In a push-in outlet, this spring's edge holds a copper wire against a contact. A second leaf, 0.5 mm thick, nests inside it and backs its free leg.

Datum: the wire's axis (x = 0), and the contact's foot (z = 0). Wires enter from above.

- It mounts on a wall face at x = -13.7, on a collar of 4.5 mm diameter at z = 7.
- The wire is pressed on a rib at x = 3, centred at z = 10.
- Room: 8 mm wide. The wall ends at z = 13, and above it there is room back to x = -15.1. The roof is the button's hollow, at z = 31.2, and at z = 25.2 with the button pressed.
- A button pushes the free leg down until the passage is 6 mm open. The leg must return the button.
- Wires: 1.5 to 16 mm². They must stand pulls of 40 N and 100 N.
- A stiff wire must open it by itself.
- Indoors in a panel, for the life of the block.
- 990,000 a year.

The leaf must open 6 mm in a small room and still press on a thin wire, so it needs length. From the collar it climbs the wall, turns over in a bow and comes down to a free leg 9.8 mm long. The whole strip bends, not just one corner. Above the wall it leans back, to x = -15.0, to make room for the bow. The bow's top is at z = 25.3 and dips as the leg goes down, so it stays under the pressed button's roof.

The leg slopes 19 degrees down toward the rib. A wire going in pushes it aside, and a wire pulled back drags the edge in deeper.

The material is hard stainless 301, 0.6 mm thick and 7.6 mm wide, stamped and formed. The tightest inner radius is 2.4 mm, four thicknesses, so that the hard strip doesn't crack. With the second leaf sharing the load, this one can stay thin, and strain grows with thickness. A 4.6 mm hole fits the collar.

At full opening the strain is an estimated 0.7%, about the limit at which the strip still springs back. That and the grip of the edge need tests on samples.

CAD program (build123d, mm):

```python
"""Clamp spring. Layer 0 bites the wire with its edge, layer 1 nests in it and backs its leg.

The contact's foot, the brief's z = 0, is at z = 20 here; x is the same.
"""

from build123d import *

PLAY = 0.1
CONTACT_X = (-15.2, 4.9)
CONTACT_T = 1.5
COLLAR_D = (3, 4.5)
COLLAR_Z = 27
SPRING_T = (0.6, 0.5)
SPRING_W = 7.6
SPRING_FOOT = 23
LEAVES = [[(11.2, 10, 2.4), (7, -100, 2.6), (0.7, -90, 2.6), (6.9, 71, 2.4), (9.8, 0, 0)],  # length, bend, inner radius
          [(11.2, 10, 3), (6.8, -100, 2.1), (0.6, -93, 2.1), (6, 74, 3.4), (9.4, 0, 0)]]  # clear of the outer bow, so that both bend freely
CUT = Mode.SUBTRACT


def bent_strip(start, heading, legs, thickness, width):
    """Strip bent in the xz plane: its middle line leaves start at the heading."""
    with BuildPart() as strip:
        with BuildSketch(Plane.XZ):
            with BuildLine():
                for length, bend, radius in legs:
                    leg = PolarLine(start, length, heading)
                    if bend:
                        start, heading = JernArc(leg @ 1, leg % 1, radius + thickness / 2, bend) @ 1, heading + bend
            trace(line_width=thickness)
        extrude(amount=width / 2, both=True)
    return strip.part


layer = 0

back, thickness = CONTACT_X[0] + CONTACT_T + sum(SPRING_T[:layer]), SPRING_T[layer]
with BuildPart() as spring:
    add(bent_strip((back + thickness / 2, SPRING_FOOT), 90, LEAVES[layer], thickness, SPRING_W))
    with BuildSketch(Plane.YZ.offset(back)), Locations((0, COLLAR_Z)):
        Circle((COLLAR_D[1] + PLAY) / 2)
    extrude(amount=thickness, mode=CUT)

result = spring.part
```
